One side of a small drone camera turns on a motor; the other needs a plain pivot, which is this part. Depths count inward from the outer face of the fork that holds the camera.

The fork's cheek is 5 thick there, with a round end 38 across and a 12.1 hole. The camera's ball bearing, a 6801 with a 12 mm bore, lies from 7 to 12 deep. The pivot stands still in the cheek, and the camera turns 90 degrees each way round it.

A 3 mm stop pin sits in the same cheek, 15 mm from the axis. Its hole is open to the outside, and the pin mustn't work its way out.

No more than 5 mm is free outside the cheek. The load is about 5 N, outdoors, with vibration. 100 a year.

At 5 N strength doesn't matter; fit and length do. The pivot is turned in one piece from 6061-T6, a stud with a wide cap.

The stud is 12.005 across, a light press in the bearing's inner ring. In the cheek's 12.1 hole that leaves about 0.05 all round for adhesive, so the bearing sets the alignment and the glue fills what remains. It is 12 long and ends level with the bearing's far side. A short chamfer leads it in.

The cap is 34 across. The stop pin's hole reaches 16.5 from the axis and the cap 17, so the cap closes the hole and keeps the pin in without a fastener of its own. It also gives a broad bonding face on the cheek.

At 3 mm thick, with a chamfered rim, the cap stays within the 5 mm outside.

The part in FreeCAD (millimetres):

```python
"""Pitch axle."""

import FreeCAD as App
import Part
from FreeCAD import Vector

IDLER_BORE = 12


def about_z(profile):
    points = [Vector(d / 2, 0, a) for a, d in profile]
    face = Part.Face(Part.makePolygon([*points, points[0]]))
    return face.revolve(Vector(0, 0, 0), Vector(0, 0, 1), 360)


CAP_D, CAP_T = 34, 3
CAP_OUT = [(0, CAP_D), (CAP_T - 0.8, CAP_D), (CAP_T, CAP_D - 1.6)]
AXLE_D = IDLER_BORE + 0.005  # k5 for bearing 6801
AXLE_OUT = [(-12, IDLER_BORE - 1), (-11.5, AXLE_D), (0, AXLE_D), *CAP_OUT]

result = about_z([(-12, 0), *AXLE_OUT, (CAP_T, 0)])
Part.show(result)
```
